On a robot's camera head, a 4.5 mm cable comes out of the end of the hollow tilt shaft and has to become a plug connection, dry inside. Design the box that covers this spot.

Datum: the tilt axis on the arm's outer face, y forward, z up, x outward. The cable leaves at the axis. The arm has M3 threads at (y, z) −6.5, 24.5 and 38.5, −3.5. Four screw heads, 9.5 across and 2.75 high, stand on the arm at y ±19, z ±15. The one at 19, 15 must lie inside the box, and the others outside. A foam gasket, 1 mm when squeezed, lies between box and arm.

The M12 socket points up at y 8, 15 out from the box's foot. It has 9 mm of thread and a nut 15 across flats, 3 thick.

The box moves with the arm, in rain and sun. We need 200 a year.

At 200 a year a small closed box with uneven walls is printed in PA12 powder, without a tool. It is painted, because bare PA12 grows brittle in the sun.

The screw heads set the outline: 56 × 39 mm, from y −12 to 44 and z −9 to 30. It takes in the cable's exit and the head at 19, 15, and passes the nearest outside head by just over 1 mm.

It is 28 deep, so the socket's nut, centred 15 out, turns freely in the 25 mm room. Walls are 3 mm. The top is 5: with the 3 mm nut that uses 8 of the socket's 9 mm of thread. Its hole is 12.2.

Two 10 mm square posts in opposite corners carry the M3 screws right through to the arm, so the screws press the gasket through solid material and not through the walls. The heads sink 4 mm into 6.5 mm counterbores.

The part in CadQuery (millimetres):

```python
"""Cable box. x counts from the middle of the head: the foot is drawn at 113, on the arm's outer face, and the squeezed gasket sets it 1 further out."""

import cadquery as cq

CLEAR = {2.5: 2.9, 3: 3.4, 4: 4.5, 5: 5.5, 6: 6.6, 8: 9}  # clearance holes, ISO 273 medium
GLAND_HOLE = 12.2  # for the M12 socket

ARM_X = 103
ARM_T = 10
SHAFT_END = ARM_X + ARM_T
BOX_Y, BOX_Z, BOX_DEEP, BOX_WALL = (-12, 44), (-9, 30), 28, 3  # cable box on the right arm
BOX_SCREWS = [(-6.5, 24.5), (38.5, -3.5)]
BOX_GLAND = (SHAFT_END + 15, 8)

(y0, y1), (z0, z1) = BOX_Y, BOX_Z
face = cq.Workplane("YZ", origin=(SHAFT_END, 0, 0))

room = (
    face.moveTo((y0 + y1) / 2, (z0 + z1) / 2 - 1)
    .rect(y1 - y0 - 2 * BOX_WALL, z1 - z0 - 2 * BOX_WALL - 2)
    .extrude(BOX_DEEP - BOX_WALL)
    .cut(face.pushPoints(BOX_SCREWS).rect(10, 10).extrude(BOX_DEEP))
    .edges("|X")
    .fillet(2)
)

box = (
    face.moveTo((y0 + y1) / 2, (z0 + z1) / 2)
    .rect(y1 - y0, z1 - z0)
    .extrude(BOX_DEEP)
    .edges("|X")
    .fillet(3)
    .cut(room)
    .copyWorkplane(cq.Workplane("YZ", origin=(SHAFT_END + BOX_DEEP, 0, 0)))
    .pushPoints(BOX_SCREWS)
    .cboreHole(CLEAR[3], 6.5, 4)
    .copyWorkplane(cq.Workplane("XY", origin=(0, 0, z1)))
    .pushPoints([BOX_GLAND])
    .hole(GLAND_HOLE, BOX_WALL + 2)
)

result = box
```
